- Housing and cylinder of a small air gripper; 1,500 a year, used indoors.
- Datum: centre of jaw end, heights upward, mm. At most 28 wide, 20 deep.
- Two jaws, 6.9 wide, hub radius 3, swing 39° outward on 3 × 18 dowels at x ±9, height 7. Pin load 330 N.
- Yoke between them, 10.4 × 6.8, rises to 11.4.
- Rod 4.45; bush 8 × 2.3, top at 16.5; O-ring 4.3 × 1 beneath.
- Piston nominally 12; its seal sweeps 18.6 to 25.0, under 8 bar.
- Cover: spigot 12.8, flange 14 above a step at 29.3; circlip DIN 472 14 × 1, underside at 30.
- Dust plate 10.5 × 14 × 0.46 on 0.05 film, flush.
- Host: two M2.5 screws 17 apart, sleeves 5 h7 × 2.4.
- Two M3 air fittings.
- Two 4 mm switches, sensing 6 behind the nose; magnet at 22 and 26.4.

The body must be light, airtight and hard-wearing in its bore. I mill it from 6061-T6 bar, bore it on a lathe, hard anodise it and hone the cylinder. The diameters from bore to mouth are cut 0.03 mm over size for the coat.

At 24 × 18 × 32 mm, it keeps 3 mm of wall in front of and behind the bore. At the wider cover bore, hoop stress at 8 bar is only 0.8 × 6.4 / 2.6 = 2 MPa.

A 7 mm channel guides the jaws, and a pocket in its roof, up to 12.1 mm, clears the risen yoke. The 12.6 mm relief at the bore's floor lets the hone run out and takes the lower airway. The upper airway enters the wider cover bore, so the piston seal never touches its edge.

The switch slots end at height 15, which puts the sensing point near the magnet when the jaws are open. They break into the mounting holes there, so the switches are set by their signal.

The part in build123d (millimetres):

```python
"""Body."""

from math import radians, tan
from build123d import *

BODY_W, BODY_D, BODY_H = 24, 18, 32
BODY_R = 1  # upright edges and the edges of the jaw end
EDGE_BREAK = 0.2
CHANNEL_W, CHANNEL_H, CHANNEL_CHAMFER = 7, 10.2, 0.25
POCKET_L, POCKET_TOP, POCKET_R = 12.2, 12.1, 1.6  # room for the yoke when the jaws are shut
PIVOT_X, PIVOT_Z = 9, 7
PIVOT_D = 3
PIVOT_MOUTH = 3.2
PRESS = 0.02  # interference of the pivot pins
MOUNT_X, MOUNT_Z, MOUNT_BORE = 8.5, 14, 5  # counterbores for ISO 4762 M2.5
MOUNT_D, MOUNT_BORE_DEPTH = 2.7, 9
SLEEVE_D, SLEEVE_MOUTH = 5, 5.2  # H7 seats for centring sleeves 5 h7 x 2.4
SLEEVE_DEPTH = 1.3  # the two seats, in the rear face, locate the gripper on its host
M3_D, M3_PITCH = 3, 0.5  # the ports for push-in fittings
PORT_Y, PORT_MOUTH = -3, 3.2
OPEN_PORT_Z, SHUT_PORT_Z = 26.8, 18.6
PORT_THREAD, PORT_DEPTH = 4, 4.8
AIRWAY_D, OPEN_AIRWAY_Z, SHUT_AIRWAY_Z = 0.8, 26.7, 17.8  # they throttle the piston to about 0.6 m/s
M3_CORE = M3_D - M3_PITCH
SENSOR_X, SENSOR_Y = 10, 5  # a slot at the left rear and one at the right front
SENSOR_MOUTH, SENSOR_END_Z = 3.2, 15.4
SENSOR_D, SENSOR_FLOOR_Z, SENSOR_MOUTH_DEPTH = 4.2, 15, 1.4  # C-slot for 4 mm round magnetic switches
DRILL_POINT = 140  # left in the sensor slots
BORE_D, BORE_FLOOR, BORE_TOP = 12, 16.5, 25.2  # H8 and Ra 0.3 as coated and honed
COAT_ROOM = 0.03  # on the diameters from the bore to the mouth: the hard coat takes it up
RELIEF_D, RELIEF_W, RELIEF_CHAMFER = 12.6, 1.4, 0.3  # the hone's run-out, which takes the lower airway
COVER_BORE_D = 12.8  # takes the upper airway, and is wider than the piston seal that passes it
MOUTH_D, COVER_SEAT = 14, 29.3
CLIP_GROOVE_D, CLIP_GROOVE_W, CLIP_LIP = 14.6, 1.15, 1  # groove for DIN 472 14 x 1, with room for the coat
LEAD_ANGLE = 20
COVER_LEAD = 0.8
BUSH_D = 8
BUSH_L = 2.3
BUSH_CHAMFER = 0.3
ROD_SEAL_POCKET_D, SMALL_GROOVE_W = 6.1, 1.3  # for O-rings with a 1 mm cord
ROD_PASSAGE_D = 4.8
PASSAGE_MOUTH, PASSAGE_ANGLE = 5.5, 118  # leads the rod in, and clears the radius at its root
PLATE_W, PLATE_D, PLATE_R = 10.5, 14, 1
PLATE_T = 0.46  # 26 gauge sheet
PLATE_GAP, BOND_LINE = 0.15, 0.05  # round it in its seat, and the adhesive film on its back
PLATE_SEAT = PLATE_T + BOND_LINE
CLIP_GROOVE_Z = BODY_H - CLIP_LIP - CLIP_GROOVE_W
BUSH_Z = BORE_FLOOR - BUSH_L
ROD_SEAL_Z = BUSH_Z - SMALL_GROOVE_W
LEAD_SLOPE = tan(radians(LEAD_ANGLE))
PISTON_LEAD = (COVER_BORE_D - BORE_D) / 2 / LEAD_SLOPE
ON_BASE = (Align.CENTER, Align.CENTER, Align.MIN)
FRONT = Plane.XZ.offset(BODY_D / 2)
REAR = Plane(origin=(0, BODY_D / 2, 0), x_dir=(-1, 0, 0), z_dir=(0, 1, 0))
LEFT = Plane(origin=(-BODY_W / 2, 0, 0), x_dir=(0, -1, 0), z_dir=(-1, 0, 0))
RIGHT = Plane.YZ.offset(BODY_W / 2)


def point_length(d):
    return d / 2 / tan(radians(DRILL_POINT / 2))


def half_section(points):
    """The half section of a round piece, from (radius, height) corners."""
    with BuildSketch(Plane.XZ) as section:
        Polygon(*points, align=None)
    return section.sketch


def cylinder_wall():
    """Mouth, cover seat, cover bore and bore as they are cut: (radius, height) corners from the top down."""
    mouth, cover, bore = ((d + COAT_ROOM) / 2 for d in (MOUTH_D, COVER_BORE_D, BORE_D))
    return [(mouth + EDGE_BREAK, BODY_H), (mouth, BODY_H - EDGE_BREAK), (mouth, COVER_SEAT),
            (cover + COVER_LEAD * LEAD_SLOPE, COVER_SEAT), (cover, COVER_SEAT - COVER_LEAD),
            (cover, BORE_TOP + PISTON_LEAD), (bore, BORE_TOP), (bore, BORE_FLOOR + RELIEF_W + RELIEF_CHAMFER)]


def gland_wall():
    """Bush seat and rod seal pocket, likewise."""
    return [(BUSH_D / 2 + BUSH_CHAMFER, BORE_FLOOR), (BUSH_D / 2, BORE_FLOOR - BUSH_CHAMFER), (BUSH_D / 2, BUSH_Z),
            (ROD_SEAL_POCKET_D / 2, BUSH_Z), (ROD_SEAL_POCKET_D / 2, ROD_SEAL_Z)]


with BuildPart() as body:
    with BuildSketch():
        Rectangle(BODY_W, BODY_D)
    extrude(amount=BODY_H)
    fillet(body.edges().filter_by(Axis.Z) + body.edges().group_by(Axis.Z)[0], BODY_R)
    chamfer(body.edges().group_by(Axis.Z)[-1], EDGE_BREAK)

    # jaw channel, chamfered along the jaw end and up each side
    half, c = CHANNEL_W / 2, CHANNEL_CHAMFER
    with BuildSketch(Plane.YZ):
        Polygon((-half - c, 0), (half + c, 0), (half, c), (half, CHANNEL_H), (-half, CHANNEL_H), (-half, c), align=None)
    extrude(amount=BODY_W / 2, both=True, mode=Mode.SUBTRACT)
    for side in (LEFT, RIGHT):
        with BuildSketch(side):
            Rectangle(CHANNEL_W + 2 * c, CHANNEL_H, align=(Align.CENTER, Align.MIN))
        with BuildSketch(side.offset(-c)):
            Rectangle(CHANNEL_W, CHANNEL_H, align=(Align.CENTER, Align.MIN))
        loft(mode=Mode.SUBTRACT)

    # the yoke's pocket and the centre plate's seat
    with BuildSketch(Plane.XY.offset(CHANNEL_H)):
        RectangleRounded(POCKET_L, CHANNEL_W, POCKET_R)
    extrude(amount=POCKET_TOP - CHANNEL_H, mode=Mode.SUBTRACT)
    with BuildSketch():
        RectangleRounded(PLATE_W + 2 * PLATE_GAP, PLATE_D + 2 * PLATE_GAP, PLATE_R + PLATE_GAP)
    extrude(amount=PLATE_SEAT, mode=Mode.SUBTRACT)

    # cylinder, with its relief, the rod's gland and passage, and the circlip groove
    revolve(half_section([
        (0, BODY_H), *cylinder_wall(), (RELIEF_D / 2, BORE_FLOOR + RELIEF_W), (RELIEF_D / 2, BORE_FLOOR), *gland_wall(), (0, ROD_SEAL_Z),
    ]), Axis.Z, mode=Mode.SUBTRACT)
    with Locations(Plane.XY.offset(POCKET_TOP).reverse()):
        CounterSinkHole(ROD_PASSAGE_D / 2, PASSAGE_MOUTH / 2, ROD_SEAL_Z - POCKET_TOP, PASSAGE_ANGLE)
    with Locations((0, 0, CLIP_GROOVE_Z)):
        Cylinder((CLIP_GROOVE_D + COAT_ROOM) / 2, CLIP_GROOVE_W, align=ON_BASE, mode=Mode.SUBTRACT)

    # sensor slots
    with Locations((-SENSOR_X, SENSOR_Y, SENSOR_FLOOR_Z), (SENSOR_X, -SENSOR_Y, SENSOR_FLOOR_Z)):
        Cylinder(SENSOR_D / 2, BODY_H, align=ON_BASE, mode=Mode.SUBTRACT)
        Cone(0, SENSOR_D / 2, point_length(SENSOR_D), align=(Align.CENTER, Align.CENTER, Align.MAX), mode=Mode.SUBTRACT)
    with BuildSketch(LEFT, RIGHT):
        SlotCenterPoint((-SENSOR_Y, BODY_H), (-SENSOR_Y, SENSOR_END_Z), SENSOR_MOUTH)
    extrude(amount=-SENSOR_MOUTH_DEPTH, mode=Mode.SUBTRACT)

    # mounting holes, pivot holes, and the seats for the centring sleeves
    with Locations(FRONT):
        with Locations((-MOUNT_X, MOUNT_Z), (MOUNT_X, MOUNT_Z)):
            CounterBoreHole(MOUNT_D / 2, MOUNT_BORE / 2, MOUNT_BORE_DEPTH)
        with Locations((-PIVOT_X, PIVOT_Z), (PIVOT_X, PIVOT_Z)):
            CounterSinkHole((PIVOT_D - PRESS) / 2, PIVOT_MOUTH / 2, counter_sink_angle=90)
    with Locations(REAR):
        with Locations((-MOUNT_X, MOUNT_Z), (MOUNT_X, MOUNT_Z)):
            CounterSinkHole(SLEEVE_D / 2, SLEEVE_MOUTH / 2, SLEEVE_DEPTH, counter_sink_angle=90)

    # air ports, each with its airway, which ends clear of the piston seal's way
    with Locations(LEFT):
        with Locations((-PORT_Y, OPEN_PORT_Z), (-PORT_Y, SHUT_PORT_Z)):
            CounterSinkHole(M3_D / 2, PORT_MOUTH / 2, PORT_THREAD, counter_sink_angle=90)
            Hole(M3_CORE / 2, PORT_DEPTH)
        with Locations((-PORT_Y, OPEN_AIRWAY_Z), (-PORT_Y, SHUT_AIRWAY_Z)):
            Hole(AIRWAY_D / 2, BODY_W / 2)

result = body.part
```
